This part joins a drone's arm tube to its folding hinge. Datum: the vertical hinge pin at mid-height; u runs outward along the arm, v across it.

- Pin 5 mm, in two flanged bushes: 7 mm outside, 4 mm deep, flange 11 x 1 mm. The fork is 23.1 mm high inside and ends at u = 10.
- Arm tube: 25 mm outside, axis at v = 21, inner end at u = 12.5. It has a 3 mm pin hole at u = 17, on the side toward the hinge pin.
- Fork's web at u = -7.8, with a stop land at u = -6 beyond v = 27.5. The arm folds 124° and must stop at both ends.
- A sprung hook, pivoted at (-18, 36.5), holds the open arm near (-1, 32.5).
- A 5 mm steel roller presses toward the pin from u = -10 with 378 N, and must hold the folded arm.
- Up to four leads pass at v = 17, gripped by a rubber plug for a 13 mm bore.
- Load: 55 N upward, 308 mm from the pin.
- Outdoors in rain; 1,600 a year.

Stops, latch, detent and tube seat all meet here, so one milled piece keeps their positions true. The roller puts 378 N on a 21 mm line, 18 N/mm, and slides at every fold. That calls for 7075-T6, anodised.

The tongue is 21 mm high; with two 1 mm flanges it leaves 0.1 mm in the fork. Round the pin is a 7.5 mm radius knuckle with a notch for the roller. The notch sits 5° past the folded stop, so the roller rests on its edge and presses the arm home. A lobe makes that stop, and the barb's foot makes the open one. The barb's face leans 7° off the hook's path, so the hook wedges out play.

The tube's seat is 30.5 mm deep with 0.1 mm of glue all round. Even if the full 17 N m twisted the tube, the bond would see about 0.6 MPa in shear. Bending loads it more: 55 N at 280 mm from the seat's middle is 15.4 N m, which presses the glue at the seat's ends with 6 x 15,400 / (25 x 30.5²), about 4 MPa. A structural epoxy bears that with ease. A 3 mm cross hole takes a pin that sets the tube's angle. The tongue's root stays 4 mm off the web, clear of the leads.

CAD program (build123d, mm):

```python
"""Arm sleeve. The barb's foot stops the open arm, and the lobe on the knuckle the folded one. The roller rests on the edge of the notch, and presses the lobe on to its stop."""

import math
from build123d import *

SIDES = (1, -1)
FOLD = 124
ARM_V = 21
STOP_U, STOP_V, FORK_U = -6, 27.5, -7.8  # the open arm meets the web only on a land beyond STOP_V
FORK_R = 3.3
BUSH_OD = 7
TONGUE_H, TONGUE_U, KNUCKLE_R, BARB_V, WAIST_V, HOOK_U = 21, -3.8, 7.5, 34, 28, -1  # the tongue's root stays 4 mm off the web, so that it can't nip a lead
SLEEVE_AF, SLEEVE_U0, SLEEVE_U1, TUBE_U = 30, 10.3, 43, 12.5
CATCH_PIVOT = (-18, 36.5)
CATCH_WEDGE = 7
NOTCH_AT, NOTCH_PAST, NOTCH_EDGE, LOBE_V = 9, 5, 1, -7  # the notch's centre from the pin, its degrees past the stop and the radius of its edge; the folded stop's end
WAY_V = 17
GRIP_HOLE = 13
GRIP_LEAD = 0.5
TUBE_PIN_U = 17
TUBE_D = 25
GLUE = 0.2
DOWEL_D = 3


def tan(degrees):
    return math.tan(math.radians(degrees))


def polar(radius, degrees):
    return radius * math.cos(math.radians(degrees)), radius * math.sin(math.radians(degrees))


def turned(point, degrees, about=(0, 0)):
    """A point of the plane, turned about another."""
    p = Vector(point[0] - about[0], point[1] - about[1]).rotate(Axis.Z, degrees)
    return p.X + about[0], p.Y + about[1]


def drawn_in(corners, inset):
    """Corners (x, y) or (x, y, radius) of an outline, moved in by inset, anticlockwise."""
    if sum(a[0] * b[1] - a[1] * b[0] for a, b in zip(corners, [*corners[1:], corners[0]])) < 0:
        corners = corners[::-1]
    moved = []
    for k, corner in enumerate(corners):
        before, here, after = (Vector(*c[:2]) for c in (corners[k - 1], corner, corners[(k + 1) % len(corners)]))
        a, b = (here - before).normalized(), (after - here).normalized()
        point = here + (a + b).rotate(Axis.Z, 90) * (inset / (1 + a.dot(b)))
        moved.append((point.X, point.Y, max(corner[2] - math.copysign(1, a.cross(b).Z) * inset, 0.3) if corner[2:] and corner[2] else 0))
    return moved


def outline(corners, inset=0.0):
    """A face through corners, each rounded by its radius."""
    corners = drawn_in(corners, inset)
    with BuildSketch() as sketch:
        Polygon(*[corner[:2] for corner in corners], align=None)
        for x, y, radius in corners:
            if radius:
                fillet(sketch.vertices().sort_by_distance((x, y, 0))[0], radius)
    return sketch.face()


def hole(start, way, d, depth):
    return Solid.make_cylinder(d / 2, depth, Plane(start, z_dir=way))


def lead_in(mouth, way, d, size=0.4):
    """The chamfer at the mouth of a bore."""
    return Solid.make_cone(d / 2 + size, d / 2, size, Plane(mouth, z_dir=way))


def barb_u(v):
    """The barb's face leans a few degrees off the hook's path: the sprung hook draws the tongue onto its stop, and a pull can't lift it."""
    middle = BARB_V - 1.5
    path = math.degrees(math.atan2(CATCH_PIVOT[1] - middle, HOOK_U - CATCH_PIVOT[0]))
    return HOOK_U + (v - middle) * tan(path - CATCH_WEDGE)


lobe, notch = [turned((FORK_U, v), FOLD) for v in (0, LOBE_V)], 180 + FOLD + NOTCH_PAST
tongue = [(0, 0), *lobe, (SLEEVE_U0, ARM_V - SLEEVE_AF / 2), (SLEEVE_U0, ARM_V), (TUBE_U, ARM_V), (SLEEVE_U0, WAIST_V + FORK_R + 0.2), (SLEEVE_U0, WAIST_V, FORK_R),
          (barb_u(WAIST_V), WAIST_V, FORK_R), (barb_u(BARB_V), BARB_V, 0.4), (STOP_U, BARB_V, 1.5), (STOP_U, STOP_V + 1), (TONGUE_U, STOP_V - 1.5, FORK_R), (TONGUE_U, 0)]
with BuildPart() as sleeve:
    with BuildSketch() as plan:
        add(outline(tongue))
        Circle(KNUCKLE_R)
        with Locations(polar(NOTCH_AT, notch)):
            Circle(FORK_R, mode=Mode.SUBTRACT)
        for near, radius in ((polar(KNUCKLE_R, notch - 20), NOTCH_EDGE), ((TONGUE_U, KNUCKLE_R), FORK_R)):
            fillet(plan.vertices().sort_by_distance((*near, 0))[0], radius)
    extrude(amount=TONGUE_H / 2, both=True)
    with BuildSketch(Plane.YZ.offset(SLEEVE_U0)):
        with Locations((ARM_V, 0)):
            RegularPolygon(SLEEVE_AF / 2, 8, major_radius=False, rotation=22.5)
    extrude(amount=SLEEVE_U1 - SLEEVE_U0)
    mouth, bore = (SLEEVE_U1, ARM_V, 0), TUBE_D + GLUE
    add([hole(mouth, (-1, 0, 0), bore, SLEEVE_U1 - TUBE_U), lead_in(mouth, (-1, 0, 0), bore, 0.5)], mode=Mode.SUBTRACT)
    root = (TONGUE_U, WAY_V, 0)
    add([hole(root, (1, 0, 0), GRIP_HOLE, TUBE_U - TONGUE_U), lead_in(root, (1, 0, 0), GRIP_HOLE, GRIP_LEAD)], mode=Mode.SUBTRACT)
    Cylinder(BUSH_OD / 2, TONGUE_H, mode=Mode.SUBTRACT)
    add(hole((TUBE_PIN_U, ARM_V, 0), (0, -1, 0), DOWEL_D, SLEEVE_AF / 2), mode=Mode.SUBTRACT)
    add([lead_in((0, 0, side * TONGUE_H / 2), (0, 0, -side), BUSH_OD, 0.3) for side in SIDES], mode=Mode.SUBTRACT)

result = sleeve.part
```
